This is the left main member of a milling machine's welded base, which is 2000 mm long including a 5 mm plate across each end. Measured from the base's front and the member's underside, two legs 120 mm wide and 230 mm long stand under it at 303 and 1517 mm; on the inner side, cross members 70 mm high meet it from 54 mm up and a 70 mm square rail beam lies directly above them; on the outer side, a column seat up to 332 mm wide is centred at 1161 mm and reaches from 58 to 240 mm up. It carries half of the table, work and bridge, about 2.5 kN between the legs, may sag only a few hundredths of a millimetre, and lives in coolant mist; 30 are needed a year.

The legs are 1214 mm apart and the limit is sag, not strength, so I want depth. A rectangular tube of S235, 120 x 240 x 4, has I = (120 x 240³ − 112 x 232³)/12 = 21.7 million mm⁴. With the whole 2.5 kN at mid-span it sinks 2500 x 1214³/(48 x 210,000 x 21.7 million) = 0.02 mm, at about 4 MPa.

The 120 mm width matches the legs, and the 240 mm height gives the column seat its full 182 mm of backing. Flat sides let every neighbour be welded on without fitting pieces.

The tube is sawn square to 1990 mm, so that it fits between the two end plates. These close it, so one 7 mm hole in the underside at mid-length lets hot air out during welding and drains any water afterwards.

The part in FreeCAD (millimetres):

```python
"""Left side beam."""

import FreeCAD as App
import Part
from FreeCAD import Vector

VENT = 7  # in each closed tube
BASE_L = 2000
END_T = 5
SIDE_W = 120
SIDE_H = 240
SIDE_WALL = 4


def rounded_bar(w, h, r, length, z):
    """A bar along y, centred on x = 0, with its long edges rounded."""
    bar = Part.makeBox(w, length, h, Vector(-w / 2, 0, z))
    long_edges = [e for e in bar.Edges if abs(e.BoundBox.YLength - length) < 0.01]
    return bar.makeFillet(r, long_edges)


def tube(w, h, wall, length):
    """A hollow section along y that stands on z = 0."""
    r = wall + 1
    outer = rounded_bar(w, h, r, length, 0)
    inner = rounded_bar(w - 2 * wall, h - 2 * wall, r - wall, length, wall)
    return outer.cut(inner)


def make_left_side_beam():
    beam = tube(SIDE_W, SIDE_H, SIDE_WALL, BASE_L - 2 * END_T)
    beam = beam.translated(Vector(0, END_T, 0))
    vent = Part.makeCylinder(VENT / 2, 2 * SIDE_WALL, Vector(0, BASE_L / 2, 0))
    return beam.cut(vent)


result = make_left_side_beam()
Part.show(result)
```
